On top of a spun 2 mm aluminium lid, this part spreads the hinge's forces into the thin sheet. Seen from the point of the lid's top plane straight above the hinge pin, a hinge leg 51 mm wide and 12 mm thick ends in that plane with two M4 threads 25 mm apart; four M4 screws come up through the lid 12.5 mm either side of the centre line, 53 and 91 mm forward, and an M4 countersunk screw on the centre line, 53 mm forward, holds a striker under the lid. When a dropped lid is caught, the damper pushes the striker up and the pin holds the leg down with about 470 N; pushed back when open, the lid puts 11 N·m into the leg joint. Hands touch the top, and 60 a year are built.

The worst section lies 53 mm ahead of the pin, where three screw holes cross the plate. The moment there is 470 N × 0.053 m = 25 N·m. With 51 mm of width less the holes, 34 mm is left, and at 6 mm thick the stress is 25 000 / 204 = 122 MPa, under half the yield of 6061-T6. That ignores any help from the lid.

Six millimetres also gives the four lid screws a thread of 1.5 diameters, so no nuts show on top. The width matches the leg. The length of 115 mm runs from the leg's rear face to 18 mm past the front screws.

The two leg screws and the striker's screw are countersunk, which leaves the top smooth. Its edges are chamfered by 0.5 mm for the hand. The plate is milled and anodised.

The model, in CadQuery:

```python
"""Hinge plate. The origin lies in the lid's top plane on the lid's axis, 236 mm ahead of the point above the pin; y runs to the rear, z up."""

import cadquery as cq

CLEAR = {3: 3.4, 4: 4.5, 5: 5.5}  # clearance holes
SINK = {3: 6.8, 4: 9.0}  # countersinks for ISO 10642
PIN_Y = 236
ARM_W, ARM_T, ARM_FRONT, LEG_T, EDGE = 51, 6, 127, 12, 0.5
ARM_SCREWS = [(x, y) for x in (-12.5, 12.5) for y in (145, 183)]
LEG_SCREWS = [(x, PIN_Y) for x in (-12.5, 12.5)]
STRIKER_Y = 183

result = (
    cq.Workplane("XY", origin=(0, ARM_FRONT, 0))
    .box(ARM_W, PIN_Y + LEG_T / 2 - ARM_FRONT, ARM_T, centered=(True, False, False))
    .edges("|Z")
    .fillet(2 * EDGE)
    .edges(">Z")
    .chamfer(EDGE)
    .faces(">Z")
    .workplane(origin=(0, 0, ARM_T))
    .pushPoints(ARM_SCREWS)
    .hole(4)
    .faces(">Z")
    .workplane(origin=(0, 0, ARM_T))
    .pushPoints([*LEG_SCREWS, (0, STRIKER_Y)])
    .cskHole(CLEAR[4], SINK[4], 90)
)
```
